- Purpose: carry and wire the sensors that watch the floor, so that a small indoor quadcopter holds its place. It plugs in under the craft and comes off by hand.
- Datum: board centre, seen in plan; y fore and aft; mm.
- Connection: four six-pin strips along y, centres (±21.1, ±13.55), pitch 2.54, posts 0.64 square. Each strip's body is 2.54 x 15.24.
- Optical flow sensor, 6 x 6, at the centre, looking down.
- The craft's strap slots, 2.2 x 10, lie above at (±20.1, 0); repeat these openings.
- Room: the legs stand 49 from the centre on the diagonals.
- Every gram costs lift: 10 g at most with its parts.
- A hard landing loads it with about 9 N.
- Dry rooms; 5,000 a year.

Sensors and pins need wiring and a stiff carrier, so this is a 1.6 mm FR4 circuit board, etched and routed.

The pin strips set the size. Their bodies reach 22.4 mm sideways and 21.2 mm fore and aft, and a 46 x 44 mm outline just contains them. Its corners lie 31 mm from the centre, well inside the legs.

Little is needed between the strips at front and rear, so both ends are cut away to leave an H. Two 7.3 mm rails carry the pins, and a bridge 20.2 mm wide at its waist carries the flow sensor. The cuts remove about 680 mm² of laminate, or 2 g.

The bridge stays strong enough. With 9 N at its middle and 42.2 mm between pin rows, the stress is 9 x 42.2 / 4 / (20.2 x 1.6² / 6) = 11 MPa.

Pin holes are 1.0 mm, for posts 0.91 mm across corners. The strap openings repeat those above, and outline corners are rounded to 1.5 mm.

CAD program (CadQuery, mm):

```python
"""Sensor board."""

import cadquery as cq

BOARD_T = 1.6
ROUTER_R = 0.5
STRAP_X, STRAP_W, STRAP_L = 20.1, 2.2, 10
PITCH, WAYS = 2.54, 6
HEADER_X, HEADER_Y = 21.1, 13.55
HEADER_HOLE = 1.0
ROTORS = {
    "front left": ((-1, -1), 225, -32),
    "front right": ((1, -1), 315, 23),
    "rear right": ((1, 1), 45, -37),
    "rear left": ((-1, 1), 135, 49),
}
SENSOR_W, SENSOR_L, SENSOR_R = 46, 44, 1.5
RAIL_X, BRIDGE_HALF, BRIDGE_FLAT, BRIDGE_END = 15.7, 10.1, 6, 13.7
HEADER_ROWS = [(sx * HEADER_X, sy * HEADER_Y) for (sx, sy), _, _ in ROTORS.values()]
HEADER_PINS = [(x, y + (k - (WAYS - 1) / 2) * PITCH) for x, y in HEADER_ROWS for k in range(WAYS)]

rear = [
    (SENSOR_W / 2, SENSOR_L / 2), (RAIL_X, SENSOR_L / 2), (RAIL_X, BRIDGE_END), (BRIDGE_FLAT, BRIDGE_HALF),
    (-BRIDGE_FLAT, BRIDGE_HALF), (-RAIL_X, BRIDGE_END), (-RAIL_X, SENSOR_L / 2), (-SENSOR_W / 2, SENSOR_L / 2),
]
outline = rear + [(-x, -y) for x, y in rear]

straps = (
    cq.Workplane("XY")
    .rarray(2 * STRAP_X, 1, 2, 1)
    .rect(STRAP_W, STRAP_L)
    .extrude(BOARD_T)
    .edges("|Z")
    .fillet(ROUTER_R)
)

board = (
    cq.Workplane("XY")
    .polyline(outline)
    .close()
    .extrude(BOARD_T)
    .edges("|Z")
    .fillet(SENSOR_R)
    .cut(straps)
    .faces(">Z")
    .workplane(origin=(0, 0, BOARD_T))
    .pushPoints(HEADER_PINS)
    .hole(HEADER_HOLE)
)

result = board
```
